- A robot's forearm telescopes by 500 mm at 21 mm/s. This part is the bearing at the mouth of the outer tube.
- Datum: z along the tube from the elbow axis; x up, y to the side.
- Outer tube: bore ground to 67 mm, ends at z = 770. The part must end flush there, as a wiper lies against it.
- Inner tube: 60 mm, drawn and hard anodised, so its diameter varies a little.
- A fixed key, 8 mm wide and 26 long, centred at z = 750, crosses from the outer tube into a groove of the inner one, on the +y side.
- Load: up to 3.7 kN, up or down, with the telescope fully out.
- -20 to +50 °C, some grit, seldom greased.
- 12 a year.

Slow sliding on an anodised tube with little grease suits acetal. The ring is turned from rod, 45 mm long, so 3.7 kN spread over 60 x 45 mm give 1.4 MPa.

Acetal moves far more with temperature than aluminium. At +50 °C the ring's radius wants to grow about 0.09 mm more than the bore, but has only 0.05. Closed, it would jam in the bore with 0.04 mm of squeeze, though still 0.2 mm clear of the inner tube; a 4 mm slit lets it close up instead. In frost the bore shrinks by about 0.1 mm more than the tube. The 0.2 mm of radial room covers that and leaves some for the drawn tube's tolerance.

The key passes through a slot 8.4 mm wide, which also keeps the ring from creeping along. Slot and slit lie at opposite sides, so the top and bottom, which carry the load, stay whole.

The model, in build123d:

```python
"""Front guide."""

import functools
import math
from build123d import *

def polar(radius, angle, centre=(0, 0)):
    return (centre[0] + radius * math.cos(math.radians(angle)), centre[1] + radius * math.sin(math.radians(angle)))


OUTER_D, OUTER_WALL, OUTER_X = 75, 4, (62, 770)
INNER_D = 60
KEY_X = (741, 759)
KEY_WIDTH = 8
GUIDE_SLIT = 4
WAYS = {"+X": (1, 0, 0), "-X": (-1, 0, 0), "+Y": (0, 1, 0), "-Y": (0, -1, 0), "+Z": (0, 0, 1), "-Z": (0, 0, -1)}
CUT = Mode.SUBTRACT


def chained(arcs):
    """A face from arcs (start, middle, end) or corners (one point), joined by straight lines."""
    with BuildSketch(mode=Mode.PRIVATE) as sketch:
        with BuildLine():
            for arc, following in zip(arcs, arcs[1:] + arcs[:1]):
                if len(arc) == 3:
                    ThreePointArc(*arc)
                if (Vector(arc[-1]) - Vector(following[0])).length > 1e-6:
                    Line(arc[-1], following[0])
        make_face()
    return sketch.sketch


def outline(*corners):
    """A polygon through corners (a, b) or (a, b, radius)."""
    points, arcs = [Vector(c[:2]) for c in corners], []
    for k, (corner, here) in enumerate(zip(corners, points)):
        if len(corner) == 2 or not corner[2]:
            arcs.append((here,))
            continue
        back, ahead = (points[k - 1] - here).normalized(), (points[(k + 1) % len(points)] - here).normalized()
        half = math.acos(back.dot(ahead)) / 2
        run, rise = corner[2] / math.tan(half), corner[2] / math.sin(half) - corner[2]
        arcs.append((here + back * run, here + (back + ahead).normalized() * rise, here + ahead * run))
    return chained(arcs)


def wrap(*circles):
    """The line of a belt that runs anticlockwise round circles (a, b, radius); a negative radius bends it inward."""
    normals = [math.degrees(math.atan2(q[1] - p[1], q[0] - p[0]) - math.acos((p[2] - q[2]) / math.dist(p[:2], q[:2]))) for p, q in zip(circles, circles[1:] + circles[:1])]
    arcs = []
    for k, (a, b, radius) in enumerate(circles):
        sweep = (normals[k] - normals[k - 1]) % 360 - (360 if radius < 0 else 0)
        arcs.append(tuple(polar(radius, normals[k - 1] + sweep * t, (a, b)) for t in ((0, 0.5, 1) if radius else (0,))))
    return chained(arcs)


def panel(a0, a1, b0, b1, radius=0):
    return outline((a0, b0, radius), (a1, b0, radius), (a1, b1, radius), (a0, b1, radius))


def slab(sketch, start, end, axis="Z", mode=Mode.ADD):
    """Extrudes a sketch along an axis; it is drawn in the two other coordinates, in the order x, y, z."""
    plane = {"X": Plane.YZ.offset(start), "Y": Plane.XZ.offset(-start), "Z": Plane.XY.offset(start)}[axis]
    extrude(plane * sketch, amount=end - start, dir=WAYS["+" + axis], mode=mode)


def turned(*corners, place=Location(), mode=Mode.ADD):
    """Revolves corners (radius, z) or (radius, z, chamfer) about z."""
    points = []
    for k, corner in enumerate(corners):
        here = Vector(corner[:2])
        others = [Vector(corners[k - 1][:2]), Vector(corners[(k + 1) % len(corners)][:2])]
        points += [(here + (other - here).normalized() * corner[2],) for other in others] if len(corner) == 3 else [(here,)]
    revolve(place * (Plane.XZ * chained(points)), Axis.Z.located(place), mode=mode)


PIECES = {}
ACETAL = "acetal (POM)"


def listed(function, **words):
    PIECES[function.__name__.removeprefix("make_").replace("_", " ").capitalize()] = words
    return functools.cache(function)


def made(material, finish, **words):
    return lambda function: listed(function, folder=function.__name__.removeprefix("make_"), material=material, finish=finish, **words)


def key_slot(play, start=KEY_X[0], end=KEY_X[1]):
    return wrap((start, 0, KEY_WIDTH / 2 + play), (end, 0, KEY_WIDTH / 2 + play))


FRONT_GUIDE_X = (OUTER_X[1] - 45, OUTER_X[1])


@made(ACETAL, "white plastic")
def make_front_guide():
    """Has room for the largest drawn tube, and a slit opposite the key, which takes up its growth in heat and keeps it from shrinking onto the tube in frost."""
    bore, inside, (start, end) = OUTER_D / 2 - OUTER_WALL, INNER_D / 2 + 0.2, FRONT_GUIDE_X
    with BuildPart() as part:
        turned((inside, start, 0.5), (bore - 0.05, start, 0.5), (bore - 0.05, end), (inside, end, 0.5))
        slab(Rot(0, 0, 90) * key_slot(0.2), 25, bore, "Y", CUT)
        slab(panel(-GUIDE_SLIT / 2, GUIDE_SLIT / 2, -bore, 0), start, end, mode=CUT)
    return part.part


result = make_front_guide()
```
